The hinge carries the fuse holder of an outdoor 12 kV cutout and passes 200 A. Datum: the holder's trunnion axis, x up the insulator, z away from it.

- Holder: trunnions 11.3 mm thick, 76 across; hub 61 wide. It hangs in from above when 140 to 158° open, and must not leave when closed. Half discs of radius 14 on the hub, outside y = ±27.5, may serve for that.
- Post: 30 wide, its lower face at x = 19, M8 bolt at z = −48.5. Its top, at z = −30, keeps the hinge square.
- Terminal bar: copper, 36 × 2.5, under the same bolt on the hinge's other side, its top at z = −37.5.
- Contact strip: 53 wide, underside at z = −25.5, 4 mm rivets at x = 16.5, y = ±20.
- Two rubber buffers, 15 mm with M4 studs: seats centred at x = −2.5, z = −23.7, y = ±19.5, tipped 33° toward −x. Peak 21 Nm.
- The spent fuse tail needs a lane 16 wide, out to x = 15, through the contact's level.
- The holder's flipper and tail clamp, up to 22 wide, need a passage 24 wide between the buffers.

We need 20,000 a year.

Hooks, floor, lug and buffer seats in one conducting, rustproof piece call for a casting. At this volume I choose brass in a gravity die, with 1.5° of draft.

Two cheeks, 4.5 mm thick and 62 mm apart, leave the hub 0.5 mm on each side. Their hooks are 12 mm wide at the inner faces, and horns sloping at 43° lead the trunnions down into them. Inside each cheek a keeper of radius 14.5 mm runs 0.5 mm outside the half disc. Once the holder swings up, the disc is behind the keeper and the trunnions can't lift out.

The floor is 4 mm thick in the middle and takes the contact's rivets, where draft leaves 3.5 mm. A notch 18 mm wide, out to x = 16.5, lets the tail through. Wedges carry the buffers, with tapped holes for their studs. The lug is 30 × 7 mm and reaches 9 mm below the bolt in its middle. Its joint faces and the contact's seats are milled, since current crosses there. The lug's end and the pad behind its root have the same 1.5° of draft, 0.4 mm over the 15 mm from the parting to each side: without it they would drag along the die as its halves open. The cheeks' outer panels are sunk 1 mm inside a rim.

CAD program (build123d, mm):

```python
"""Hinge."""

from math import cos, radians, sin, tan
from build123d import *

DRAFT = 1.5
M8_HOLE = 8.5
LOWER_X = -161.5
FLAT_T = 5
LOWER_BOLT_Z = 107.5
TRUNNION = Vector(-183, 0, 156)
HOOK_D = 12
HINGE_GAP, CHEEK_T, RIM_W, RIM_H = 62, 4.5, 3.6, 1
HINGE_FLOOR, HINGE_BASE = -25.5, -29.5
FLOOR_START, PASSAGE_W = 1.5, 24  # flipper and tail clamp pass between the buffers and the contact fingers
LOOP_W, LOOP_X = 18, 16.5  # notch in the floor for the flipper's tip and the spent fuse tail, as the holder drops
LIP_X, HORN_SLOPE, HORN_Z, HORN_FLARE = 3.2, 43, 11, 6
LUG_T, LUG_W, PAD_X, PAD_H = 7, 30, 3, 4
KEEPER_R, KEEPER_GAP = 14.5, 55  # they hold the hub's half discs, unless the holder hangs
KEEPER_RAMP = [(9, -10.5), (18.5, -3)]  # leads a lifted trunnion home
BUFFER_D, BUFFER_H, BUFFER_STUD, BUFFER_PITCH = 15, 15, (4, 6), 39
BUFFER_ARM, BUFFER_DROP, BUFFER_LEAN = 15, 3.5, 33
CONTACT_RIVET_D, CONTACT_RIVETS = 4, [(16.5, -20), (16.5, 20)]
LUG_X = LOWER_X - FLAT_T / 2 - TRUNNION.X
CONTACT_HOLE = CONTACT_RIVET_D + 0.1
AT_BUFFER = Rot(0, -BUFFER_LEAN, 0) * Pos(-BUFFER_ARM, 0, -BUFFER_DROP - BUFFER_H)  # in the hinge, between the two seats
BUFFERS = [AT_BUFFER * Pos(0, side * BUFFER_PITCH / 2, 0) for side in (-1, 1)]
RIGHT = Rot(0, 90, 0)


def polar(length, angle):
    return Vector(length * cos(radians(angle)), length * sin(radians(angle)))


def spot(place, *point):
    return (place * Pos(*point)).position


def rounded(*corners):
    """Polygon through corners (x, y, radius)."""
    with BuildSketch() as outline:
        Polygon([c[:2] for c in corners])
        for x, y, radius in corners:
            if radius:
                fillet(outline.vertices().sort_by_distance((x, y, 0))[0], radius)
    return outline.sketch


def between_cheeks(half):
    """The room inside a pair of faces that flare out at the horns, seen along x."""
    slope, top = tan(radians(DRAFT)), 60
    side = [(half + HINGE_BASE * slope, HINGE_BASE), (half + HORN_Z * slope, HORN_Z),
            (half + (top - HORN_Z) * tan(radians(HORN_FLARE)), top)]
    with BuildPart() as room:
        with BuildSketch(Plane.YZ):
            Polygon(side + [(-y, z) for y, z in reversed(side)])
        extrude(amount=top, both=True)
    return room.part


def buffer_seats():
    """Section of the wedges that the buffers stand on"""
    rear, front = (spot(AT_BUFFER, x, 0, 0) for x in (-5.5, BUFFER_D / 2))
    return rounded((rear.X, rear.Z, 0), (rear.X + 2, HINGE_BASE + 1, 0), (front.X + 5, HINGE_BASE + 1, 0), (front.X, front.Z, 0))


def hinge_room():
    """What lies between the hinge's cheeks, above its floor, keepers and buffer seats."""
    passage = between_cheeks(PASSAGE_W / 2 + 1)
    with BuildPart() as room:
        add(between_cheeks(HINGE_GAP / 2))
        split(bisect_by=Plane.XY.offset(HINGE_FLOOR))
        with BuildPart(mode=Mode.SUBTRACT):
            with BuildSketch(Plane.XZ):
                rear, front = KEEPER_RAMP
                add(rounded((rear[0] - 0.5, HINGE_BASE, 0), (front[0] + 1, HINGE_BASE, 0), (*front, 1), (*rear, 0)))
                Circle(KEEPER_R, mode=Mode.SUBTRACT)
            extrude(amount=HINGE_GAP, both=True)
            add(between_cheeks(KEEPER_GAP / 2), mode=Mode.SUBTRACT)
        with BuildPart(mode=Mode.SUBTRACT):
            extrude(Plane.XZ * buffer_seats(), amount=HINGE_GAP, both=True)
            add(passage, mode=Mode.SUBTRACT)
        with BuildPart():
            add(passage)
            split(bisect_by=Plane.YZ.offset(FLOOR_START), keep=Keep.BOTTOM)
    return room.part


def hinge_cheeks():
    outer, hook = HINGE_GAP / 2 + CHEEK_T, HOOK_D / 2 - HINGE_GAP / 2 * tan(radians(DRAFT))
    horn = Vector(LIP_X, hook) + polar(24, HORN_SLOPE)
    with BuildSketch() as cheek:
        add(rounded((-3.5, HINGE_BASE, 3), (25, HINGE_BASE, 2), (31, 8, 2), (24, 4, 0), (12, -hook, 18), (0, -hook, 0), (0, hook, 0),
                    (LIP_X, hook, 2.5), (horn.X, horn.Y, 3), (19, 33, 3), (-15, 16.5, 22), (-21, -2, 14)))
        Circle(hook, mode=Mode.SUBTRACT)
    with BuildPart() as cheeks:
        with BuildSketch(Plane.XZ):
            add(cheek.sketch)
        extrude(amount=outer + 5, both=True, taper=DRAFT)
        add(between_cheeks(outer), mode=Mode.INTERSECT)
        extrude(Plane.XZ * buffer_seats(), amount=KEEPER_GAP / 2, both=True, taper=DRAFT)
        add(hinge_room(), mode=Mode.SUBTRACT)
        with BuildPart(mode=Mode.SUBTRACT):  # panels sunk inside a raised rim
            with BuildSketch(Plane.XZ):
                add(cheek.sketch)
                offset(amount=-RIM_W)
            extrude(amount=outer + 5, both=True)
            add(between_cheeks(outer - RIM_H), mode=Mode.SUBTRACT)
    return cheeks.part


LUG_HOLE_Z = LOWER_BOLT_Z - TRUNNION.Z
PAD_Z, LUG_END = HINGE_BASE - PAD_H, LUG_HOLE_Z - 9
PAD = [(PAD_X, HINGE_BASE + 1), (PAD_X, PAD_Z), (LUG_X - LUG_T / 2, PAD_Z), (LUG_X - LUG_T / 2, HINGE_BASE + 1)]  # seen along y
LUG_CORNER = LUG_END + LUG_W / 2 * tan(radians(DRAFT))  # the end has draft from the parting at y = 0
LUG = [(0, LUG_END), (LUG_W / 2, LUG_CORNER), (LUG_W / 2, HINGE_BASE + 1), (-LUG_W / 2, HINGE_BASE + 1), (-LUG_W / 2, LUG_CORNER)]  # seen along x


def loop_notch():
    """Through floor and pad; its end slopes back to spare the lug"""
    with BuildPart() as notch:
        for z, end, width in ((HINGE_FLOOR, LOOP_X, LOOP_W), (HINGE_BASE, LOOP_X - 0.5, LOOP_W - 0.5), (PAD_Z - 2, LUG_X - LUG_T - 1.5, LOOP_W - 1)):
            with BuildSketch(Plane.XY.offset(z)):
                RectangleRounded(2 * end, width, 4)
        loft(ruled=True)
    return notch.part


with BuildPart() as hinge:
    add(hinge_cheeks())
    with BuildSketch(Plane.XZ):
        Polygon(PAD)
    extrude(amount=LUG_W / 2, both=True, taper=DRAFT)
    with BuildSketch(Plane.YZ.offset(LUG_X - LUG_T)):  # the lug's joint faces are milled flat
        Polygon(LUG)
    extrude(amount=LUG_T)
    with BuildSketch(Plane.XZ):
        with Locations(((PAD_X + LUG_X) / 2, HINGE_BASE + 0.5)):  # milled land round the lug
            Rectangle(LUG_X - PAD_X + 2.4, 1)
    extrude(amount=LUG_W / 2, both=True)
    add(loop_notch(), mode=Mode.SUBTRACT)
    with Locations(Pos(LUG_X, 0, LUG_HOLE_Z) * RIGHT):
        Hole(M8_HOLE / 2)
    with Locations(CONTACT_RIVETS):
        Hole(CONTACT_HOLE / 2)
    with Locations(BUFFERS):
        Hole(BUFFER_STUD[0] / 2, 2 * BUFFER_STUD[1])

result = hinge.part
```
